An instrument console's welded bay has two side rings of 25 mm square tube, 485 mm apart inside. At floor level a cross-member joins them at the front and another at the back, and this is that member. A removable tray of electronics, up to 5 kg, lies across both. Its screws stand 200 mm either side of the middle and 4 mm inward from the member's centreline; they are self-tapping, 4.2 mm. The tray is narrower than the gap between the rings, so it rests on the two members alone; its seat must be level with the rings' tops. Technicians take it out for service. Dry room. Eight are needed a year.

The tray's seat must be level with the rings, so the member has the same height as they have: 25 mm square tube in mild steel, with a 2 mm wall. It is sawn square to 485 mm and welded between them. The tray's few kilograms are nothing to this section; it is there to keep the bay square.

The two 3.3 mm pilot holes go through the upper wall only. Two millimetres of steel give a 4.2 mm tapping screw its hold, and no nut has to be reached inside the tube.

Their 4 mm offset makes the piece one-sided, but turning it end for end brings the holes inward again. One part therefore serves at the front and at the back. It is painted with the welded bay.

The model, in OpenSCAD:

```openscad
// Floor tie: x runs along the centreline from one end, y points into the bay and z up.

$fn = 96;
eps = 0.01;

TUBE_CORNER = 1.5;  // outside radius of steel tube, in walls
TAPPING_PILOT = 3.3;

BAY_W = 535;
STILE = 25;
STILE_WALL = 2;
BAY_TIE_LENGTH = BAY_W - 2 * STILE;
CHASSIS_SCREW_X = [-200, 200];
CHASSIS_INSET = 4;

module rounded_rectangle(w, h, r) {
    offset(r = r)
        square([w - 2 * r, h - 2 * r], center = true);
}

// A hole down from z = 0.
module bored(d, depth) {
    translate([0, 0, -depth - eps])
        cylinder(d = d, h = depth + 2 * eps);
}

// A length of steel tube along x.
module sawn(w, h, wall, length) {
    rotate([90, 0, 90])
        linear_extrude(length)
            difference() {
                rounded_rectangle(w, h, TUBE_CORNER * wall);
                rounded_rectangle(w - 2 * wall, h - 2 * wall, (TUBE_CORNER - 1) * wall);
            }
}

difference() {
    sawn(STILE, STILE, STILE_WALL, BAY_TIE_LENGTH);
    for (x = CHASSIS_SCREW_X)
        translate([BAY_TIE_LENGTH / 2 + x, CHASSIS_INSET, STILE / 2])
            bored(TAPPING_PILOT, STILE_WALL);
}
```
